Each levelling foot of a heavy robot track needs a bracket plate that passes the load from a box beam to a vertical M20 jack screw. 480 are needed a year.

Datum: the jack's axis, at the height of the beam's underside; x points away from the beam.

- The beam is 120 mm wide. Its outer face is at x = −53, and its lower corners have a 16 mm radius.
- Two upright gussets, 10 mm thick, join the beam's side to the plate's top. They are centred at y = ±75 and reach x = +25.
- Two M16 hold-down studs pass at y = ±47.5.
- The jack is turned to level the track by 10 mm each way.
- Worst load when the robot stops hard: 49 kN down on the jack, or 28 kN up on the studs.

The jack has to find its thread in this plate, so thickness comes first. At 20 mm, S235 gives an M20 thread one full diameter: about π × 20 × 20 × 0.75 = 940 mm² in shear, or some 50 MPa under 49 kN. Bent as a bare cantilever from the flat of the beam's underside, which starts 16 mm behind the outer face, 49 kN × 69 mm, it sees about 300 MPa, well over the 225 at which 20 mm S235 yields; the gussets bring it below that.

The plate is 140 × 170 mm. It runs 54 mm in under the beam, past the rounded corner and onto 38 mm of flat underside, so the beam bears on it directly. Outwards it ends 8 mm beyond the gussets' tips, and lengthwise 5 mm beyond their outer faces, which leaves a ledge for the welds.

The stud holes are 18 mm, so the M16 studs slide while the jack is turned.

Outline and stud holes are laser cut. The M20 thread is cut after welding, when heat can no longer distort it.

CAD program (build123d, mm):

```python
"""Foot lug. Its origin is on the jack's axis at the plate's underside, 20 mm below the brief's datum; the beam bears on its top, z = 20."""

from build123d import *

FOOT_X = 515
LUG_OUT = 548
LUG_W = 140
LUG_L = 170
LUG_T = 20
HOLD_PITCH = 95
HOLD_HOLE_D = 18


def row(count, pitch, middle=0):
    return [middle + (k - (count - 1) / 2) * pitch for k in range(count)]


def grid(x_pitch, y_pitch, x_count=2, y_count=2, at=(0, 0)):
    return [(x, y) for y in row(y_count, y_pitch, at[1]) for x in row(x_count, x_pitch, at[0])]


def oblong(w, l, r, at=(0, 0)):
    """The corners (x, y, radius) of a rounded rectangle, anticlockwise."""
    return [(at[0] + sx * w / 2, at[1] + sy * l / 2, r) for sx, sy in ((-1, -1), (1, -1), (1, 1), (-1, 1))]


def contour(corners, plane=Plane.XY):
    """A sketch through corners (x, y) or (x, y, radius)."""
    with BuildSketch() as sketch:
        with BuildLine():
            Polyline(*[c[:2] for c in corners], close=True)
        make_face()
        for x, y, *radius in corners:
            if radius and radius[0]:
                fillet(sketch.vertices().sort_by_distance((x, y, 0))[0], radius[0])
    return plane * sketch.sketch


LUG_OUTLINE = oblong(LUG_W, LUG_L, 5, (LUG_OUT - FOOT_X - LUG_W / 2, 0))
HOLD_HOLES = grid(0, HOLD_PITCH, 1, 2)

with BuildPart() as part:
    extrude(contour(LUG_OUTLINE), LUG_T)
    Hole(20 / 2)
    with Locations(*HOLD_HOLES):
        Hole(HOLD_HOLE_D / 2)

result = part.part
```
